A toy quadcopter of 115 g will brush against walls at walking pace. Each of its four rotors needs a fence on the outer side, 400,000 a year in all, which a parent can replace with a small screwdriver.

Datum: the rotor's axis, z = 0 at the pod's widest line, x outward.
- Propeller: 135 mm across. Its underside is at z = 20.5 at 23 mm radius and about 29 at the tips; the hub's foot is at z = 14.8.
- Pod to sit on: radius 14.5 mm at z = 0, 13.8 at 3.8, 11.6 at 7.2, 8.2 at 9.9 and 4.6 at 11.6, then a neck up to 13.6.
- Fixing: a 5.2 mm recess with its floor at z = 4.6, at x = 12, for one 1.4 x 6 mm screw from above.
- Cooling slots 9 to 19 mm inboard of the axis stay open.
- Stay within 100 mm of the axis.

A wall must meet the guard before the blades, and the guard should give rather than snap. That points to PP, moulded in one piece.

The rail is a bent bar of 2.2 x 3 mm that stays at least 10 mm outside the blade tips. It covers about 60° to either side of the arm and ends in 4.4 mm balls, so no sharp end faces a child.

Two forked struts carry it. They run low under the blades and climb to the rail near the tip circle. At the root they are up to 4.6 mm deep but only 3.2 mm wide, because depth resists bending up into the blades. They taper to about 2 mm.

The collar is a closed ring round the neck with a saddle over the outer shoulder, 0.1 mm clear of the dome. It is cut away inboard, which leaves the cooling slots free. Ring and screw, 12 mm apart, stop it turning. A hard bump can still push it into the blades.

Round the neck the ring has only 0.05 mm of play, which the spread of two mouldings can close. Its bore must grow from 9.3 to 9.4 mm at the lower edge before the tool is cut.

The closed ring can't pass the blades. To change a guard, the parent first takes out the small cross screw in the propeller's hub and lifts the propeller off.

CAD program (build123d, mm):

```python
"""Propeller guard."""

import math
from functools import cache
from build123d import *

DRAFT = 1
SHUT_OFF = 3  # draft where steel shuts on steel
PAST = 0.3  # only for the inside of a pod, which this part doesn't use
POD_R = 14.5
POD_DOME = [(POD_R, 0), (13.8, 3.8), (11.6, 7.2), (8.2, 9.9), (4.6, 11.6)]
POD_BOWL = [(POD_R, 0), (14.3, -6), (13.6, -10.6), (11.9, -13.3), (8.5, -14.5)]
NECK_TOP = 13.6
CLEAR_D = 1.6
WELL_D = 3.1  # takes the head
GUARD_SCREW_X = 12
GUARD_ROOT = (7.6, 10.3, 4.6)
GUARD_OUTER_KNEE = (54, 34.5, 14)
GUARD_INNER_KNEE = (63, 27.5, 13.5)
GUARD_CORNER = (81, 25, 20.5)
GUARD_JOINT = (57.5, 55.5, 20.5)
GUARD_BALL = (40.5, 69, 23)
RAIL_SECTION = (2.2, 3)
RAIL_BEND = 10
STRUT_ROOT_SECTIONS = ((3.2, 4.6), (2.6, 4.2))  # width and height; outer, inner
STRUT_TIP_SECTIONS = ((1.8, 2.2), (1.8, 2.3))
STRUT_BEND = 6
BALL_D = 4.4
KNOB_D = 3.8  # at the outer knees
COLLAR = [(15.3, 5), (12.7, 7.7), (9, 10.7), (6, 12.6)]
COLLAR_FOOT = (15.1, 3.4)
COLLAR_HALF_ANGLE = 105
COLLAR_RING_R = 6.4
COLLAR_PLAY = 0.1
GUARD_SEAT_Z = 4.6
GUARD_BOSS_D = 5
GUARD_SCREW_Z = 5.9  # under the head


def slope(degrees):
    return math.tan(math.radians(degrees))


def rod(points, first, last, bend, count):
    """An oval bar along a line with rounded bends; first and last are its (width, height) at the ends."""
    with BuildLine() as line:
        FilletPolyline(*points, radius=bend)
    path, ovals = line.wire(), []
    for k in range(count):
        f = k / (count - 1)
        way = path % f
        width, height = (a + (b - a) * min(1.3 * f, 1) for a, b in zip(first, last))
        ovals.append(Wire([Edge.make_ellipse(height / 2, width / 2, Plane(path @ f, x_dir=way.cross(Vector(0, 0, 1)).cross(way), z_dir=way))]))
    return Solid.make_loft(ovals)


def other_side(point):
    return (point[0], -point[1], point[2])


def outline_inset(points, wall):
    """A (radius, z) outline that starts at z = 0, moved inward by wall, or outward if wall is negative."""
    way = 1 if points[-1][1] > 0 else -1
    moved = []
    for k, (r, z) in enumerate(points):
        a, b = Vector(points[max(k - 1, 0)]), Vector(points[min(k + 1, len(points) - 1)])
        along = (b - a).normalized()
        moved.append((r - way * wall * along.Y, z + way * wall * along.X))
    return [(points[0][0] - wall, 0), *moved[1:]]


@cache
def pod(side, wall=0):
    """The dome (side 1) or bowl (side -1) of a pod; a positive wall gives the hollow inside it, a negative one a larger pod, for play."""
    points = outline_inset(POD_DOME if side > 0 else POD_BOWL, wall)
    (rim_r, _), (last_r, last_z) = points[0], points[-1]
    base = -side * PAST if wall > 0 else 0
    with BuildPart() as half:
        with BuildSketch(Plane.XZ):
            with BuildLine():
                Spline(*points, tangents=[(-slope(2 * DRAFT), side), (-1, 0.45 if side > 0 else -0.1)])
                neck = [(last_r - 0.15, NECK_TOP), (0, NECK_TOP)] if side > 0 and wall <= 0 else [(0, last_z)]
                Polyline(points[-1], *neck, (0, base), *([(rim_r + PAST * slope(2 * DRAFT), base)] if base else []), points[0])
            make_face()
        revolve(axis=Axis.Z)
    return half.part


def peg(d, z0, z1, draft=0, x=0, y=0):
    """A round peg, boss or hole that is d across at z0, and widens by draft on its way to z1."""
    plane = Plane((x, y, z0), z_dir=(0, 0, math.copysign(1, z1 - z0)))
    length = abs(z1 - z0)
    return Solid.make_cone(d / 2, d / 2 + length * slope(draft), length, plane) if draft else Solid.make_cylinder(d / 2, length, plane)


def guard_well():
    return peg(WELL_D, GUARD_SCREW_Z, NECK_TOP, DRAFT, GUARD_SCREW_X)


with BuildPart() as guard:
    # The collar: a ring round the pod's neck, and a saddle over its outer shoulder.
    with BuildSketch(Plane.XZ.rotated((0, 0, 180))):
        with BuildLine():
            Spline(*COLLAR)
            Polyline(COLLAR[-1], (0, COLLAR[-1][1]), (0, COLLAR_FOOT[1]), COLLAR_FOOT, COLLAR[0])
        make_face()
    revolve(axis=Axis.Z)
    with BuildSketch():
        Polygon((0, 0), *(Vector(3 * POD_R, 0).rotate(Axis.Z, a) for a in (COLLAR_HALF_ANGLE, 180, -COLLAR_HALF_ANGLE)), align=None)
        Circle(COLLAR_RING_R, mode=Mode.SUBTRACT)
    extrude(amount=NECK_TOP, mode=Mode.SUBTRACT)
    # Two forked struts, and the rail with a ball at each end.
    forks = ([GUARD_ROOT, GUARD_OUTER_KNEE, GUARD_JOINT], [GUARD_ROOT, GUARD_INNER_KNEE, GUARD_CORNER])
    for points, root, tip in zip(forks, STRUT_ROOT_SECTIONS, STRUT_TIP_SECTIONS):
        add([rod(line, root, tip, STRUT_BEND, 28) for line in (points, [other_side(p) for p in points])])
    half_rail = [GUARD_BALL, GUARD_JOINT, GUARD_CORNER]
    add(rod(half_rail + [other_side(p) for p in half_rail[::-1]], RAIL_SECTION, RAIL_SECTION, RAIL_BEND, 58))
    with Locations(GUARD_BALL, other_side(GUARD_BALL)):
        Sphere(BALL_D / 2)
    with Locations(GUARD_OUTER_KNEE, other_side(GUARD_OUTER_KNEE)):
        Sphere(KNOB_D / 2)
    add(pod(1, -COLLAR_PLAY) - peg(GUARD_BOSS_D, GUARD_SEAT_Z, NECK_TOP, SHUT_OFF, GUARD_SCREW_X), mode=Mode.SUBTRACT)
    add([guard_well(), peg(CLEAR_D, 0, NECK_TOP, 0, GUARD_SCREW_X)], mode=Mode.SUBTRACT)

result = guard.part
```
